A light extension spring pulls up the nose of a robot's bogie. We need the post that holds its moving end.

The post stands on the inner face of a 4 mm aluminium side plate, in a tapped M3 through hole. The spring is 4.6 mm across, of 0.5 mm wire, with open hooks 5 mm long. It pulls with up to about 6 N. It leaves the post slanting 13° back toward the plate and passes over the plate's edge, 4.5 mm from the post's axis. The coil must not rub there, and the hook must not jump off as the bogie swings. The hook goes on last, by hand.

A gearbox wall lies 5.8 mm from the post's axis. A key can reach the post only from its free end. Four per robot make 4,000 a year, in dust and grit.

Where the hook sits decides the length. The slanting pull can draw it toward the plate, against the near shoulder of its groove, so I put that shoulder 4 mm from the plate. Even with the hook against it, the coil passes the plate's edge with about 0.8 mm to spare. A shoulder at 3 mm would let the hook come 1 mm nearer, and the coil could rub on the edge.

The groove, 2 mm wide, runs round a 3 mm neck. The thin wire can lie at its own angle there, and the 5.5 mm head keeps the hook from slipping off. A 2.5 mm hexagon socket in that head takes the key.

The load is small: 6 N at 5 mm, the middle of the groove, gives about 25 MPa at the 2.3 mm relief behind the thread. Free-cutting 11SMnPb30 is enough, and it turns quickly from bar. It is blackened against rust.

A 7 mm foot seats square on the plate and stays 2.3 mm from the gearbox. The M3 stud is 4.5 mm long, so its chamfered tip stands just outside the 4 mm plate and the thread holds right up to the far face.

The part in build123d (millimetres):

```python
"""Ear post."""

from build123d import *

DRILL_POINT = 0.3
HEAD_D = 5.5  # of the post's body and head, as on an M3 cap screw
FOOT_D, FOOT_T, NECK_D, GROOVE_W, POST_HEAD_H, POST_HEAD_EDGE = 7, 0.8, 3, 2, 2.8, 0.3  # foot and groove
POST_KEY, POST_KEY_HOLE, POST_KEY_DEPTH, POST_KEY_DRILLED = 2.5, 2.55, 1.5, 1.8
RELIEF_D, RELIEF_W, THREAD_EDGE = 2.3, 1.3, 0.35  # of the M3 thread
EAR_REACH, EAR_THREAD = 4, 4.5  # the groove's near shoulder keeps the spring's coil off the plate's edge
UP, DOWN = (Align.CENTER, Align.CENTER, Align.MIN), (Align.CENTER, Align.CENTER, Align.MAX)


def turned(*points):
    """A body of revolution about z from its section's corners (r, z), or (r, z, radius) where they are rounded."""
    with BuildPart() as part:
        with BuildSketch(Plane.XZ) as section:
            Polygon(*[point[:2] for point in points], align=None)
            for r, z, radius in [point for point in points if len(point) == 3]:
                fillet(section.vertices().sort_by_distance((r, z))[0], radius)
        revolve(axis=Axis.Z)
    return part.part


def blind_hole(d, depth):
    return turned((0, 0), (0, -depth - DRILL_POINT * d), (d / 2, -depth), (d / 2, 0))


def ring(bore, outside, length, edge=0):
    with BuildPart() as part:
        Cylinder(outside / 2, length, align=UP)
        if edge:
            chamfer(part.edges().filter_by(GeomType.CIRCLE), edge)
        Hole(bore / 2)
    return part.part


reach = EAR_REACH
thread = EAR_THREAD

top = reach + GROOVE_W + POST_HEAD_H
with BuildPart() as post:
    Cylinder(FOOT_D / 2, FOOT_T, align=UP)
    Cylinder(HEAD_D / 2, top, align=UP)
    chamfer(post.edges().group_by(Axis.Z)[-1], POST_HEAD_EDGE)
    Cylinder(1.5, thread, align=DOWN)  # M3
    chamfer(post.edges().group_by(Axis.Z)[0], THREAD_EDGE)
    for z, root, width in ((reach, NECK_D, GROOVE_W), (-RELIEF_W, RELIEF_D, RELIEF_W)):
        with Locations((0, 0, z)):
            add(ring(root, FOOT_D + 1, width), mode=Mode.SUBTRACT)
    with Locations((0, 0, top)):
        add(blind_hole(POST_KEY_HOLE, POST_KEY_DRILLED), mode=Mode.SUBTRACT)
    with BuildSketch(Plane.XY.offset(top)):
        RegularPolygon(POST_KEY / 2, 6, major_radius=False)
    extrude(amount=-POST_KEY_DEPTH, mode=Mode.SUBTRACT)

result = post.part
```
